The flight controller of a drone measures motion, so it has to be kept from the shaking of the rotors (38 to 65 Hz) and the engine (147 to 167 Hz). It is a box of 44 x 44 x 22 mm and 70 g with a flat base, and needs a carrier.

Four hollow silicone balls stand on the deck, 34 mm apart along the craft and 62 mm across. Each has a stiffness of 0.4 N/mm and a 6 mm neck that buttons into a panel of 2.5 mm. Two frame posts, 8 mm thick, stand 53 mm to either side of the carrier's centre line. Sixty carriers a year will do.

The balls set the sheet's thickness, 2.5 mm, and the box needs nothing but a flat seat, so this is a routed plate of phenolic laminate. The laminate does not conduct, which suits a place among small electronics.

It measures 48 x 76 mm. That leaves 4 mm of material outside each 6 mm neck hole, and 11 mm to the posts for the tray to move. The box sits in the middle on double-sided tape, with its edge 6 mm inside the neck holes. There is a 20 mm hole under it.

The plate weighs 11 g, so 81 g swings on 4 x 0.4 = 1.6 N/mm. That gives √(1,600 / 0.081) / 2π = 22 Hz, below all the shaking. At 38 Hz about half still comes through, and at the engine's speeds about 2 %.

The model, in build123d:

```python
"""Avionics tray."""

from build123d import *

PLATE_T = 2.5
BALL_NECK = 6
AVIONICS_TRAY = (48, 76)
AVIONICS_DAMPERS = (34, 62)


def grid(width, height, at=(0, 0)):
    return [(at[0] + a * width / 2, at[1] + b * height / 2) for a in (1, -1) for b in (1, -1)]


def drilled(places, d):
    """Round holes in the sketch that is being built."""
    with Locations(*places):
        Circle(d / 2, mode=Mode.SUBTRACT)


size = AVIONICS_TRAY
t = PLATE_T
holes = [(grid(*AVIONICS_DAMPERS), BALL_NECK), ([(0, 0)], 20)]
r = 6

with BuildPart() as plate:
    with BuildSketch():
        RectangleRounded(*size, r)
        for places, d in holes:
            drilled(places, d)
    extrude(amount=t)

result = plate.part
```
